- Opens a pin lock, turns its plug by hand and pushes a coupling at the far end of the keyway. Datum: the plug's outer face and axis.
- Keyway: 2.5 mm wide, from 3.7 mm below the axis, open at the top of a 12.95 mm plug. 90° ribs point inward: from the right to 0.19 mm off centre at heights +3.2, +1.7 and −1.6 mm; from the left to 0.69 mm off centre at 0.
- The plug's flat face is 10.5 mm across.
- Pins at 6.5, 10.5, 14.5, 18.5 and 22.5 mm need cut roots at −1.375, −0.175, +1.025, −0.775 and +0.425 mm. Tips are R1.2 and rest at +1.9 mm without a key.
- Coupling: push its 6.4 mm hub to 28.8 mm, missing a central 3.3 mm pocket.
- A ring of 11.5 mm bore surrounds the keyway at 27 mm.
- 1.5 N m in use, 2.5 N m proof; 200,000 a year.

Hard-rolled nickel silver wears well in a pocket and needs no plating. The key is blanked from 2.3 mm strip, then grooved and coded on the mill.

The blade is 28.8 mm long, set by the coupling. Its nose is 0.5 mm high, from 2.2 to 2.7 mm above the axis. That passes over the resting pins and lands on the hub outside the pocket. The back tapers over the last 5 mm, so it runs under the ring.

Cuts have roots 1.2 mm wide, rounded at the corners, and 35° slopes, which press the pins down gently and just fit between neighbours 1.8 mm apart in height. A 12 mm shoulder stops on the plug's face below the keyway.

The bow is 27 mm high, so 1.5 N m needs a couple of about 56 N at its edges. It has a slot for a ring.

The grooves leave 1.2 mm of thickness at their deepest, and 1.9 mm on average over the blade's 9.9 mm of height. Hard-rolled nickel silver yields in shear at about 260 MPa, so the blade yields right through only at about 1.9² × (3 × 9.9 − 1.9) / 6 × 260 = 4300 N mm, or 4.3 N m. It is expected to yield locally at the sharp groove roots at 2.5 N m, but it holds the proof torque.

The part in CadQuery (millimetres):

```python
"""Key. Lying flat, the blade along +x from the shoulder, y = 0 on the plug's axis."""

import cadquery as cq
from math import radians, sqrt, tan

LENGTH = 60
BORE_D = 13
PROUD = 2
FACE_Y = LENGTH / 2 + PROUD
PLUG_D = BORE_D - 0.05
SHEAR_R = PLUG_D / 2
PLAY = 0.1
CODE = (2, 4, 6, 3, 5)  # neighbours differ by three steps at most
FIRST_PIN, PITCH = 6.5, 4
STATIONS = [FIRST_PIN + i * PITCH for i in range(len(CODE))]
PIN_BASE_L = 3.9
STEP = 0.6
PIN_L = {n: PIN_BASE_L + n * STEP for n in CODE}
ROOT = {n: PIN_L[n] - SHEAR_R for n in CODE}  # height of each cut above the plug's axis
HALF_L = 3.8
BOSS_H = 0.55
HALF_Y = PLAY / 2 + BOSS_H + HALF_L / 2  # from the middle of the coupling to that of each half
THROW = 1.3  # with a key home, the coupling stands this far past the middle
KEY_T, KEY_EDGE, BOW_Y = 2.3, 0.4, 1
SHOULDER_W, SHOULDER_L, NECK_W, NECK_START, NECK_END = 12, 2.5, 11, 5, 8.5
BOW_W, BOW_FRONT, BOW_BACK, BOW_END, BOW_R, BLEND_R = 27, 11, 26, 29, 1.5, 4
RING_W, RING_FRONT, RING_BACK, RING_END, RING_R = 9, 20.5, 25.3, 26.3, 1.1
GROOVES = [(1, 3.2, 1.1, 5.5), (1, 1.7, 1.1, 5.5), (1, -1.6, 1.1, 4.5),  # side, height, depth, run-out
           (-1, 0, 0.6, 2.5)]
BLADE_L = FACE_Y + THROW - HALF_Y - HALF_L / 2 - PLAY
SPINE, BLADE_EDGE, BLADE_ROOT_R = sqrt(SHEAR_R**2 - (KEY_T / 2)**2), -3.5, 0.3
NOSE_Z = (GROOVES[0][1] + GROOVES[1][1]) / 2  # the point lies on the ridge between the upper grooves
NOSE_W, NOSE_L = 0.5, 5  # it passes over the pins and under the clip
CUT_SLOPE, CUT_FLAT, CUT_R = 35, 1.2, 1.1


def groove_section(side, height, depth):
    """A 90 degree groove of the blade."""
    apex = side * (KEY_T / 2 - depth)
    back = apex + side * KEY_T
    vee = cq.Workplane("ZY").polyline([(apex, height), (back, height - KEY_T), (back, height + KEY_T)]).close()
    return cq.Face.makeFromWires(vee.val())


def blade_corners():
    """The uncut blade, anticlockwise: x, y and corner radius."""
    low, high = NOSE_Z - NOSE_W / 2, NOSE_Z + NOSE_W / 2
    ramp = (low - BLADE_EDGE) / tan(radians(CUT_SLOPE))
    return [(0, BLADE_EDGE, BLADE_ROOT_R), (BLADE_L - ramp, BLADE_EDGE, 0), (BLADE_L, low, 0), (BLADE_L, high, 0),
            (BLADE_L - NOSE_L, SPINE, 0), (0, SPINE, 0)]


def key_corners():
    bow = [(0, SHOULDER_W, 0), (SHOULDER_L, SHOULDER_W, BLEND_R), (NECK_START, NECK_W, BLEND_R),
           (NECK_END, NECK_W, BOW_R), (BOW_FRONT, BOW_W, BOW_R), (BOW_BACK, BOW_W, BOW_R)]
    return [*[(-x, BOW_Y + w / 2, r) for x, w, r in bow], (-BOW_END, BOW_Y, BLEND_R),
            *[(-x, BOW_Y - w / 2, r) for x, w, r in reversed(bow)], *blade_corners()]


def ring_corners():
    top, bottom = BOW_Y + RING_W / 2, BOW_Y - RING_W / 2
    return [(-RING_FRONT, bottom, RING_R), (-RING_FRONT, top, RING_R), (-RING_BACK, top, RING_R),
            (-RING_END, BOW_Y, RING_W), (-RING_BACK, bottom, RING_R)]


def cut_corners(x, n):
    """The notch for key pin n at x along the blade."""
    below = BLADE_EDGE - STEP
    mouth = CUT_FLAT / 2 + (ROOT[n] - below) / tan(radians(CUT_SLOPE))
    return [(x + mouth, below, 0), (x + CUT_FLAT / 2, ROOT[n], CUT_R), (x - CUT_FLAT / 2, ROOT[n], CUT_R), (x - mouth, below, 0)]


def rounded(corners):
    points = [(x, y) for x, y, _ in corners]
    shape = cq.Sketch().polygon([*points, points[0]])
    for x, y, radius in corners:
        if radius:
            shape = shape.reset().vertices(cq.NearestToPointSelector((x, y, 0))).fillet(radius)
    return shape.reset()


key = cq.Workplane("XY", origin=(0, 0, -KEY_T / 2)).placeSketch(rounded(key_corners())).extrude(KEY_T)
key = key.cut(cq.Workplane("XY", origin=(0, 0, -KEY_T)).placeSketch(rounded(ring_corners())).extrude(2 * KEY_T))
key = (
    key.faces("|Z")
    .edges(cq.selectors.BoxSelector((-BOW_END, -BOW_W, -KEY_T), (-KEY_EDGE, BOW_W, KEY_T)))
    .chamfer(KEY_EDGE)
)

for x, n in zip(STATIONS, CODE):
    notch = cq.Workplane("XY", origin=(0, 0, -KEY_T)).placeSketch(rounded(cut_corners(x, n))).extrude(2 * KEY_T)
    key = key.cut(notch)

for side, height, depth, run_out in GROOVES:
    vee = groove_section(side, height, depth)
    slope = cq.Vector(-run_out, 0, side * depth).normalized()
    key = key.cut(cq.Solid.extrudeLinear(vee, cq.Vector(BLADE_L, 0, 0)))
    key = key.cut(cq.Solid.extrudeLinear(vee, slope * NECK_END))

result = key
```
